This part holds six circuit boards in the middle of a small rover's hull, above its suspension linkage.

Datum: the centre of four M3 threads, at ±93.5 across and ±31 fore and aft, in the level tops of two frames.
- Boards, across x fore and aft: four of 58 x 60 centred at (±67.5, ±31); one of 74 x 80, 20 behind; one of 170 x 100, 114 behind. Each has holes 4 mm in from its corners, and the largest also has one in the middle of its front and rear edges. The four small ones are notched, 7 mm wide, over the M3 threads, so that the screws and their key pass with the boards fitted. Their undersides lie 8 mm above the frame tops.
- The linkage below rises to 3 mm under the frame tops.
- Frame posts leave 216 mm across.
- Seven leads come up within ±28 across, 48 to 56 ahead, with their plugs already on.
- It goes in from above, boards fitted, through an opening 212 wide and 200 long.
- Yearly need: three.

The six boards need about 225 mm of length, more than the 200 mm opening, so the tray must go in tipped. That limits the width, not the length. I make it 204 wide, which passes both the opening and the frame posts, and 236 long.

It is 1.9 mm 5052 sheet, laser-cut and folded. The rear edge hangs 139 mm behind the last screws with the largest board on it, so both long sides are turned up into lips, 14 mm over all, for stiffness. They turn up because only 3 mm is free below.

The boards stand on 26 self-clinching standoffs, 8 mm long, which end flush with the underside for the same reason.

The leads have their plugs on, so a closed hole would have to be threaded plug by plug. A notch 64 mm wide and 30 deep, open to the front, lets them be laid in. Two windows of 60 x 70 mm under the largest board take out some 40 g.

CAD program (OpenSCAD, mm):

```openscad
// Board tray. x runs across, y to the rear, z up; the brief's datum, on the frame tops, lies at z = 228.

$fn = 96;
eps = 0.01;

CLEAR_M3 = 3.4;  // ISO 273
CLINCH_HOLE = 4.2;  // for M2.5 and M3 self-clinching nuts and standoffs
SHEET = 1.9;  // folded 5052
BEND_R = 2;
ARCH_W = 54;
FRAME_T = 7.94;
TRAY_Z = 228;
FRAME_Y = ARCH_W / 2 + FRAME_T / 2;
FRAME_TRAY_X = 93.5;
TRAY_X = 102;
TRAY_FRONT = -66;
TRAY_REAR = 170;
TRAY_NOTCH = [32, 30];
TRAY_SIDE = 14;
BOARD_EDGE = 4;
DRIVE_BOARD = [58, 60];
DRIVE_BOARD_X = 67.5;
CONTROL_BOARD = [74, 80];
CONTROL_BOARD_Y = 20;
POWER_BOARD = [170, 100];
POWER_BOARD_Y = 114;

module four(x, y) {
    for (sx = [-1, 1], sy = [-1, 1])
        translate([sx * x, sy * y]) children();
}

module board_holes(size) {
    four(size[0] / 2 - BOARD_EDGE, size[1] / 2 - BOARD_EDGE)
        circle(d = CLINCH_HOLE);
}

module slab(length, width, radius) {
    offset(r = radius)
        square([length - 2 * radius, width - 2 * radius], center = true);
}

// A section with its two lower corners rounded, standing on y = 0.
module trough(half_width, height, radius) {
    hull() {
        for (way = [-1, 1])
            translate([way * (half_width - radius), radius]) circle(radius);
        translate([-half_width, radius])
            square([2 * half_width, height - radius]);
    }
}

module folded_sheet() {
    translate([0, TRAY_REAR, TRAY_Z])
        rotate([90, 0, 0])
            linear_extrude(TRAY_REAR - TRAY_FRONT)
                difference() {
                    trough(TRAY_X, TRAY_SIDE, BEND_R + SHEET);
                    translate([0, SHEET])
                        trough(TRAY_X - SHEET, TRAY_SIDE - SHEET + eps, BEND_R);
                }
}

// Open to the front, so that the leads from below are laid into it with their plugs on.
module tray_notch() {
    slab(2 * TRAY_NOTCH[0], 2 * TRAY_NOTCH[1], 8);
}

module floor_openings() {
    four(DRIVE_BOARD_X, FRAME_Y) board_holes(DRIVE_BOARD);
    translate([0, CONTROL_BOARD_Y]) board_holes(CONTROL_BOARD);
    translate([0, POWER_BOARD_Y]) {
        board_holes(POWER_BOARD);
        for (end = [-1, 1])
            translate([0, end * (POWER_BOARD[1] / 2 - BOARD_EDGE)])
                circle(d = CLINCH_HOLE);
    }
    four(FRAME_TRAY_X, FRAME_Y) circle(d = CLEAR_M3);
    translate([0, TRAY_FRONT]) tray_notch();
    for (way = [-1, 1])
        translate([way * 42, POWER_BOARD_Y]) slab(60, 70, 8);
}

difference() {
    folded_sheet();
    translate([0, 0, TRAY_Z - eps])
        linear_extrude(SHEET + 2 * eps) floor_openings();
}
```
